This shaft releases the closing springs of a circuit breaker. A coil or a button tips a plate on it, and the shaft turns a latch away by 12°.

Zero is the outer face of the left bearing, a bronze bush 12.03 x 7 mm. On the right, needles on a 12 mm circle roll on the shaft from 133 to 143 mm. Welding can shift either bearing by 2 mm, but the shaft must stay held endways. The latch, bored 12 mm, lies from 117 to 125 mm. The plate and the safety finger behind it are 22 mm wide, centred at 22 mm; the finger's back stands 4.5 mm in front of the axis.

The latch carries 350 N across the shaft. The coil pushes the plate with 14.5 N, 35 mm below the axis. Large springs pass the ends at -19 and +157 mm. Indoors, 10,000 operations, 1,200 a year.

Most of this shaft is plain bar, so I start from bright C45 and add only what the neighbours need. It is ground to 11.99 mm, and the needles' track is induction-hardened first.

The latch sits close to the right bearing, so bending stays low: 350 N x 117 x 17 / 134 mm = 5.2 N m. Beside the 3 mm hole for the latch's spring pin that makes about 55 MPa.

Finger and plate get a flat 22.4 mm wide and 1.5 mm deep, with an M4 thread through the bar. The flat keeps them from turning under the coil's 0.5 N m. The pin's hole lies 20° off the flat's normal and is drilled in a jig, since it sets the latch's angle to the plate.

Each end has a clip groove. The clips stand 2.2 mm outside the bearings' nominal faces, so shims from 0 to 4 mm take up the welding error. At 156 mm long, the shaft clears both springs.

The model, in CadQuery:

```python
"""Closing shaft. z runs along it to the right; the brief's zero, the left bearing's outer face, is at z = 44. The front is -x."""

import math

import cadquery as cq

LEFT = (-1, 0, 0)
ABOVE = (0, 0, 1)

PLATE = 4
TRACK = 0.01
P3, P4 = 45, 177  # left faces of the two plates that hold the bearings
END_SHIM_T = 2
END_PLAY = 0.2
LATCH_NEEDLES = (16, 12, 10)
LATCH_PIN_D = 3
LATCH_D = 12
LATCH_FLAT = 4.5
CLOSE_PLATE_X = 66
CLOSE_PLATE_WIDE = 22
CLOSE_LATCH_X = 161
CLOSE_LATCH_T = 8
HOUSING_FLANGE = LATCH_NEEDLES[2] - PLATE
CLOSE_FLATS = [(CLOSE_PLATE_X, CLOSE_PLATE_WIDE + 0.4)]
LATCH_PIN_WAY = 160


E_CLIPS = {5: (4, 9, 0.7), 6: (4, 9, 0.7), 8: (6, 12, 0.7), 10: (8, 16, 1), 12: (10, 20, 1.2), 14: (12, 23, 1.3)}  # shaft: groove, outside, thickness


def groove(diameter, z, play):
    """The corners of a DIN 6799 groove that begins at z."""
    root, _, thick = E_CLIPS[diameter]
    r = (diameter - play) / 2
    return [(r, z), (root / 2, z), (root / 2, z + thick + 0.1), (r, z + thick + 0.1)]


def end_clips(diameter, left, right):
    """Where the grooves begin on a shaft that is shimmed to these two faces."""
    return left - END_SHIM_T - END_PLAY - E_CLIPS[diameter][2], right + END_SHIM_T + END_PLAY


def shaft(diameter, start, end, clips, play):
    r = (diameter - play) / 2
    profile = [
        (0, start),
        (r - 0.5, start),
        (r, start + 0.5),
        *(p for z in clips for p in groove(diameter, z, play)),
        (r, end - 0.5),
        (r - 0.5, end),
        (0, end),
    ]
    return cq.Workplane("XZ").polyline(profile).close().revolve(360, (0, 0, 0), (0, 1, 0))


def cross_drilled(piece, diameter, *holes, reach=22):
    """The piece with holes (z, direction) through its axis, for spring pins."""
    for z, angle in holes:
        way = (math.cos(math.radians(angle)), math.sin(math.radians(angle)), 0)
        plane = cq.Plane(origin=(0, 0, z), xDir=ABOVE, normal=way)
        piece = piece.cut(cq.Workplane(plane).circle(diameter / 2).extrude(reach, both=True))
    return piece


CLOSE_SPAN = (P3 - 1, P4 + PLATE + HOUSING_FLANGE)
CLOSE_CLIPS = end_clips(LATCH_D, *CLOSE_SPAN)


def flatted(bar, flat, seats):
    """The bar with a flat on its -x side and an M4 hole at each seat (z, width)."""
    for z, wide in seats:
        seat = cq.Plane(origin=(-flat, 0, z), xDir=ABOVE, normal=LEFT)
        bar = bar.cut(cq.Workplane(seat).rect(wide, 20).extrude(5))
        bar = bar.cut(cq.Workplane(seat).circle(2).extrude(-20))
    return bar


bar = flatted(shaft(LATCH_D, P3 - 8, CLOSE_CLIPS[1] + 4, CLOSE_CLIPS, TRACK), LATCH_FLAT, CLOSE_FLATS)

result = cross_drilled(bar, LATCH_PIN_D, (CLOSE_LATCH_X + CLOSE_LATCH_T / 2, LATCH_PIN_WAY))
```
